Each large parts feeder of our assembly machine stands on a four-legged welded stand, and this is the member between two legs along its longer side. The legs are 38.1 mm square with 4.5 mm corner radii, and 313.8 mm apart face to face. Two of these members go on each long side: one centred 154 mm above the floor (148.5 mm on the rear stand, which is set 5.5 mm lower on its feet), the other directly under the 4.76 mm top plate.

A feeder weighs up to 65 kg with its parts and shakes at 50 Hz. It rests on three rubber feet, 115 mm from the plate's middle. The stand must not sway, because the feeder's outlet has to stay in line with a track 1.5 mm away. Dry hall, coated frame. There are three stands to a machine, so 144 pieces a year.

Stiffness matters here more than strength. If two upper rails carried the whole 65 kg at mid-span, each would take 320 N: 320 x 314 / 4 = 25 N m. A 38.1 mm square tube with 3 mm walls has a section modulus of 4,300 mm³, so the stress is 5.8 MPa and the sag about 0.01 mm.

The tube matches the legs' width, so its sides come flush with theirs. A closed section also resists the twist that a shaking feeder puts into the frame, which an angle of the same size would do poorly. The 3 mm wall takes a MIG weld without burning through.

The rail is S235 tube sawn square to 313.8 mm, with no holes or end shaping. Upper and lower rails are the same piece. It is powder coated with the finished stand.

The model, in build123d:

```python
"""Stand long rail."""

from build123d import *

TUBE, TUBE_WALL, TUBE_R = 38.1, 3, 4.5
STAND_W = 390


def slab(width, depth, radius, plane, thickness, mode=Mode.ADD):
    with BuildSketch(plane) as sketch:
        RectangleRounded(width, depth, radius)
    extrude(sketch.sketch, thickness, mode=mode)


def tube(length, plane):
    with BuildPart() as part:
        slab(TUBE, TUBE, TUBE_R, plane, length)
        slab(TUBE - 2 * TUBE_WALL, TUBE - 2 * TUBE_WALL, TUBE_R - TUBE_WALL, plane, length, Mode.SUBTRACT)
    return part.part


length = STAND_W - 2 * TUBE

result = tube(length, Plane.YZ.offset(-length / 2))
```
